The joint between head and cylinder of a small glow engine sees burning gas at up to 30 bar, thousands of times a minute.

- Cylinder: 16.3 mm bore, flat steel top face 30.6 mm across.
- Head: aluminium, 30.6 mm across, with a 16.2 mm spigot that enters the bore. Round the spigot a raised land, 18.6 mm across and 0.04 mm high, presses on the joint.
- Six 4-40 screws (2.84 mm), equally spaced 12.4 mm from the axis.
- Swept volume 3.28 cc, compression about 9:1. The fitted thickness adds to the combustion space, so it must hardly change under load.
- Heat from the head must pass into the cylinder's fins and back.
- 20,000 a year, plus spares.

Fibre would char at the bore's edge and go on settling, which would change the compression. A thin metal gasket does neither, and conducts heat. I blank it from dead soft 1050-O aluminium strip, which is softer than the head and the steel cylinder, so the 0.04 mm land can sink into it.

At 0.3 mm thick it adds 209 mm² × 0.3 = 63 mm³ to a combustion space of about 400 mm³. A 0.5 mm sheet would add another 42 mm³ and take the ratio down to about 8.4:1.

The hole is 16.4 mm, just clear of bore and spigot, so the land grips a ring 1.1 mm wide. The outside is 30.2 mm, which hides the edge within the joint. Six 3.1 mm holes pass the screws.

The model, in OpenSCAD:

```openscad
// Head gasket.

$fn = 96;

CLEAR_4 = 3.1;
BORE = 16.3;
HEAD_GASKET_T = 0.3;
HEAD_SCREW_R = 12.4;
HEAD_GASKET_HOLE = BORE + 0.1;
HEAD_GASKET_D = 30.2;

linear_extrude(HEAD_GASKET_T)
    difference() {
        circle(d = HEAD_GASKET_D);
        circle(d = HEAD_GASKET_HOLE);
        for (i = [0:5])
            rotate(i * 60)
                translate([HEAD_SCREW_R, 0])
                    circle(d = CLEAR_4);
    }
```
